- Window for two blue lamps in the rounded end of a drone's front arm. It also holds their circuit board.
- Datum: axis of the round pod, x outward, z up from the arm's underside.
- Pod: outer radius 13.2 at z 0, narrowing upward by 1°; walls about 1 thick.
- Window: from x 6.5 outward and y ±10.5 at z 11, its sides opening by 3° toward the top at z 16.5. A cap closes it from above.
- Circuit board: 13 × 6 × 0.8, upright, centred at z 13.2, outer face at x 9.4. It has ø1.3 holes at y ±4.9, and its lamps face outward.
- The outside should run flush with the pod.
- One shape for both arms, 200,000 a year.

Flush means that the lens has to be a piece of the pod's own wall, so I take the same cone and cut a band from it: 1.1 mm thick, 5.4 mm high and 0.05 mm smaller than the window on each side. It is blue-tinted polycarbonate.

Its sides follow the window's 3° slope. The lens slides down from above onto the sill, and the cap then closes over it. Glue keeps it from rattling.

Two pegs inside carry the circuit board, so it needs no screws. Each is about 2.1 mm thick up to x 9.4, where the board rests on the shoulder, and 1.2 mm beyond that, to enter the hole and stand 0.4 mm past the board for glue. The board's face then lies about 2.5 mm behind the middle of the lens.

Band and pegs are drawn along the arm, so the mould needs no slide. The shape is symmetrical and fits left and right.

The part in CadQuery (millimetres):

```python
"""Pod lens."""

import math
import cadquery as cq

SIDES = (1, -1)  # left, right
DRAFT = 1
SHUT_OFF = 3  # draft of openings
LENS_T = 1.1
POD_R = 13.2
SEAM_Z = 16.5
POD_LENS_Y, POD_LENS_Z, LAMP_BOARD_X = 10.5, 11, 8.6
LAMP_BOARD = (13, 6, 0.8)
LAMP_Z = 13.2
LAMP_PEG_Y = 4.9


def tan(degrees):
    return math.tan(math.radians(degrees))


def pod_window(grow=0.0):
    z0, z1 = POD_LENS_Z - grow, SEAM_Z + grow
    x0, x1 = 6.5, 18
    g0, g1 = (grow + (z - POD_LENS_Z) * tan(SHUT_OFF) for z in (z0, z1))
    return (
        cq.Workplane("XY", origin=((x0 + x1) / 2, 0, z0))
        .rect(x1 - x0 + 2 * g0, 2 * (POD_LENS_Y + g0))
        .workplane(offset=z1 - z0)
        .rect(x1 - x0 + 2 * g1, 2 * (POD_LENS_Y + g1))
        .loft(ruled=True)
    )


top_r = POD_R - SEAM_Z * tan(DRAFT)
lens = (
    cq.Workplane("YZ")
    .polyline([(POD_R - LENS_T, 0), (POD_R, 0), (top_r, SEAM_Z), (top_r - LENS_T, SEAM_Z)])
    .close()
    .revolve(360, (0, 0, 0), (0, 1, 0))
    .intersect(pod_window(-0.05))
)

for s in SIDES:  # pegs for the lamp board
    lamp_peg = (
        cq.Workplane("XY", origin=(0, s * LAMP_PEG_Y, LAMP_Z))
        .polyline([
            (LAMP_BOARD_X - 0.4, 0),
            (LAMP_BOARD_X - 0.4, 0.6),
            (LAMP_BOARD_X + LAMP_BOARD[2], 0.6),
            (LAMP_BOARD_X + LAMP_BOARD[2], 1.05),
            (11.4, 1.1),
            (11.4, 0),
        ])
        .close()
        .revolve(360, (0, 0, 0), (1, 0, 0))
    )
    lens = lens.union(lamp_peg)

result = lens
```
